A plain 25 mm steel rod, 582 long, lies across a robot's lifting head through holes in two arms. Nothing yet keeps it from sliding out, or keeps an actuator's eye in its place on it. Design one stop for three positions.

Distances are from the robot's centre line. The arms' outer faces are at 240 on both sides, and each needs a stop against it. On the right the actuator's eye, 23 wide and 42 across, sits from 252.5 to 275.5 and needs a stop on either side; the arm's own stop can be one of them. The rod ends at 291. The load is small: the rod's own 2.3 kg and some rubbing from the eye. The stops must be movable on the rod at assembly, and live in sludge. Build 18 a year.

With so little load, a ring held by one set screw is enough, and it can be put anywhere on a plain rod. Grooves for circlips would fix the places and weaken the rod.

The ring is 12 long. Between the arm's face at 240 and the eye at 252.5 that leaves 0.5 of play, so the eye swings freely. The outer ring then ends short of the rod's end.

The outside is 44, which covers the eye's whole 42 mm face. The bore is 25.2, to slide on the rod. That leaves a wall of 9.4, nearly all thread for an M6 × 10 set screw in the middle of the length. The edges are broken by 0.8.

It is turned from 304 bar and tapped, and needs no coating in water.

The part in build123d (millimetres):

```python
"""Rod collar."""

from build123d import *

RIGHT = (1, 0, 0)
UP = (0, 0, 1)
BASE = (Align.CENTER, Align.CENTER, Align.MIN)
GUIDE_ROD_D = 25
COLLAR_W = 12


def at(point, way=UP, across=None):
    return Location(Plane(origin=point, z_dir=way, x_dir=across))


def section(*points):
    """Half a turned section, as (radius, z) or (radius, z, chamfer)."""
    cut = []
    for before, point, after in zip(points[-1:] + points[:-1], points, points[1:] + points[:1]):
        here = Vector(point[0], 0, point[1])
        cut += [here + (Vector(p[0], 0, p[1]) - here).normalized() * point[2] for p in (before, after)] if len(point) > 2 else [here]
    return Face(Wire.make_polygon(cut))


def sleeve(outside, bore, length, edge=0):
    broken = (edge,) if edge else ()
    with BuildPart() as part:
        revolve(section((bore / 2, 0, *broken), (outside / 2, 0, *broken), (outside / 2, length, *broken), (bore / 2, length, *broken)), Axis.Z)
    return part.part


outside = 44
bore = GUIDE_ROD_D + 0.2
length = COLLAR_W

with BuildPart() as part:
    add(sleeve(outside, bore, length, 0.8))
    with Locations(at((0, 0, length / 2), RIGHT)):
        Cylinder(3, outside, align=BASE, mode=Mode.SUBTRACT)

result = part.part
```
